An underwater cleaning robot crawls over tiles on two endless tracks. Design one.

It runs round two wheels, both driven, with flanges 30 mm apart. Just inside each flange is a smooth rim, 75 mm across and 3 mm wide. The wheels' axes are 306 mm apart. Taking the line between the axes as datum:

- midway, a motor pulley's flange reaches 34.1 mm above it, inside the loop;
- a frame shelf lies 47 mm above it;
- two smooth guide rollers bear on the inside of the lower run;
- foam rollers of 45 mm radius share the wheels' axes and should be squeezed by 1 to 2 mm when the track stands on the floor.

There is no tensioner. Each track carries about 27 N and must pull at least 14 N on wet tile, at 18 m/min in both directions. Chlorinated water, 35 °C. The yearly need is 4,000.

With no tensioner, the track has to hold itself taut. I mould it as a closed loop in TPU, with no joint to fail. It is made for axes 297.5 mm apart and stretched to 306. That is 17 mm on a length of 831 mm, or 2 %. With a modulus near 40 MPa, the 29.6 × 3.5 mm band pulls about 85 N in each run, which loads each wheel with 170 N. The upper run then lies 37.5 mm above the axes, 3.4 mm clear of the pulley.

That is the pull of a new, dry track, and it won't last. In water TPU swells by about 0.4 %, and from 20 to 35 °C it grows by another 0.2 %; this leaves 60 N in each run, and creep can halve that to 30 N. The wheels drive the smooth inside by friction alone, and at a coefficient of 0.2 a pull of 14 N takes about 10 N in each run. A loop made for axes 302.6 mm apart would load the wheels less, with 33 N in each run when new, but would end at about 4 N and slip.

The inside is smooth for the seats and guide rollers. The width of 29.6 mm leaves 0.4 mm between the flanges.

Outside are 62 lugs, 2.5 mm high, at a pitch of 14 mm once stretched. Their tips run at 43.5 mm radius, which squeezes the foam by 1.5 mm and stays 3.5 mm under the shelf. The gaps between them let water out. Pulling 14 N from 27 N needs a friction coefficient of about 0.5, which has to be tested on wet tile.

The model, in CadQuery:

```python
"""Track."""

import math
import cadquery as cq

AXLE_Y = 153
TRACK_W = 30
TRACK_SEAT_D = 75
TRACK_T = 3.5
LUG_H = 2.5
LUG_W = 11.5
LUGS = 62
TRACK_Y = AXLE_Y - 4.25  # it is moulded 17 mm short, and stretched over its seats


def track_loop(r):
    left, middle, right = cq.Vector(-TRACK_Y, 0, 0), cq.Vector(0, 0, 0), cq.Vector(TRACK_Y, 0, 0)
    spine = cq.Wire.assembleEdges([cq.Edge.makeLine(left, middle), cq.Edge.makeLine(middle, right)])
    loop = cq.Face.makeFromWires(spine.offset2D(r)[0])
    face_up = cq.Plane(origin=(0, 0, 0), xDir=(1, 0, 0), normal=loop.normalAt())
    return face_up.toLocalCoords(loop).clean()


def track_solid(r):
    return cq.Workplane("XY").slot2D(2 * TRACK_Y + 2 * r, 2 * r).extrude(TRACK_W - 0.4)


back = TRACK_SEAT_D / 2 + TRACK_T
path = track_loop(back).Wires()[0]
lug = (
    cq.Sketch()
    .push([(0, (LUG_H + 1) / 2)])
    .trapezoid(LUG_W, LUG_H + 1, 70)
    .reset()
    .vertices(">Y")
    .fillet(1)
)
spots = [path.positionAt(k / LUGS) for k in range(LUGS)]
outs = [(p - cq.Vector(max(-TRACK_Y, min(TRACK_Y, p.x)), 0, 0)).normalized() for p in spots]
places = [
    cq.Location(p - out, cq.Vector(0, 0, 1), math.degrees(math.atan2(out.y, out.x)) - 90)
    for p, out in zip(spots, outs)
]
lugs = cq.Workplane("XY").placeSketch(*[lug.moved(place) for place in places]).extrude(TRACK_W - 0.4)
track = track_solid(back).union(lugs).cut(track_solid(TRACK_SEAT_D / 2))

result = track
```
